On an arm prosthesis the wearer frees the elbow by hooking a finger under a cord and pulling. This part holds the cord's upper end on the outside of the socket.

- Seat: a flat recess in the socket, 1.6 mm below its surface, with two M3 threaded inserts 11 mm apart. Its outline wraps them with radii of 5.3 mm at the first and 6.3 mm at the second.
- Cord: 1.4 mm thick. It arrives beyond the second insert, roughly along the line through both, and should lie on the socket's surface.
- Load: the lock yields at 8 N; allow for a 30 N tug.
- It is worn under a sleeve, so nothing may catch cloth. It may stand 5 mm at most above the surface.
- It must come off for a new cord.
- Yearly need: 120.

At 120 a year and 30 N, a small block printed in tough resin on its flat base is enough. Its outline wraps the two screws with radii of 5 and 6 mm. It is 5 mm high, so it stands 3.4 mm above the socket, and its upper edge is rounded by 1.5 mm to let a sleeve slide over.

The cord ends in a blind 2 mm hole, nearly 7 mm deep, and is bonded there, so a new cord brings a new guide. A 30 N tug puts 30 / (3.14 x 1.4 x 6.8) = 1.0 MPa on the bond at the cord's surface. The hole's centre is 2.4 mm above the base, which brings the cord out just over the socket's surface. It lies 3.6 mm to one side, past the second screw, with 0.9 mm of wall to the screw's hole. That is why this end has the larger radius.

The screw holes are 3.4 mm, with 6 mm recesses 1 mm deep for the heads. The domed heads still stand about 0.7 mm proud of the block.

CAD program (build123d, mm):

```python
"""Cord guide."""

import math
from build123d import *

GUIDE_PITCH = 11
GUIDE_HEIGHT = 4
CUT = Mode.SUBTRACT


def polar(r, degrees):
    return r * math.cos(math.radians(degrees)), r * math.sin(math.radians(degrees))


def belt(wheels):
    """A sketch drawn anticlockwise round wheels (x, y, radius); a negative radius is a hollow, 0 a corner."""
    def square_to(a, b):
        run = Vector(b[0] - a[0], b[1] - a[1])
        return math.degrees(math.atan2(run.Y, run.X) - math.acos((a[2] - b[2]) / run.length))
    turns = []
    for k, (x, y, r) in enumerate(wheels):
        a, b = square_to(wheels[k - 1], wheels[k]), square_to(wheels[k], wheels[(k + 1) % len(wheels)])
        sweep = (b - a) % 360 if r > 0 else -((a - b) % 360)
        turns.append(tuple(Vector(x, y) + Vector(*polar(r, a + sweep * t)) for t in (0, 0.5, 1)) if r else (Vector(x, y),))
    return joined(turns)


def joined(turns):
    edges = []
    for turn, following in zip(turns, turns[1:] + turns[:1]):
        if len(turn) == 3:
            edges.append(Edge.make_three_point_arc(*turn))
        if (turn[-1] - following[0]).length > 1e-6:
            edges.append(Edge.make_line(turn[-1], following[0]))
    return Face(Wire(edges))


def disc(d, at=(0, 0)):
    return Face(Wire.make_circle(d / 2, Plane((at[0], at[1], 0))))


def prism(sketch, axis, start, end):
    """A sketch (in y and z, x and z, or x and y) drawn out along an axis."""
    plane, way = {"X": (Plane.YZ, Vector(1, 0, 0)), "Y": (Plane.XZ, Vector(0, 1, 0)), "Z": (Plane.XY, Vector(0, 0, 1))}[axis]
    return Solid.extrude(Pos(way * start) * (plane * sketch), way * (end - start))


def pad(sketch, axis, start, end, mode=Mode.ADD, at=Location()):
    """Extrudes a sketch in the part that is being built."""
    add(at * prism(sketch, axis, start, end), mode=mode)


def holes(d, places, axis, start, end, at=Location()):
    add([at * prism(disc(d, place), axis, start, end) for place in places], mode=CUT)


with BuildPart() as part:
    pad(belt([(0, 0, 5), (GUIDE_PITCH, 0, 6)]), "Z", 0, GUIDE_HEIGHT + 1)
    fillet(part.edges().group_by(Axis.Z)[-1], 1.5)
    holes(3.4, [(0, 0), (GUIDE_PITCH, 0)], "Z", -1, 9)
    holes(6, [(0, 0), (GUIDE_PITCH, 0)], "Z", GUIDE_HEIGHT, 9)
    holes(2, [(-3.6, 2.4)], "X", GUIDE_PITCH - 2, GUIDE_PITCH + 8)

result = part.part
```
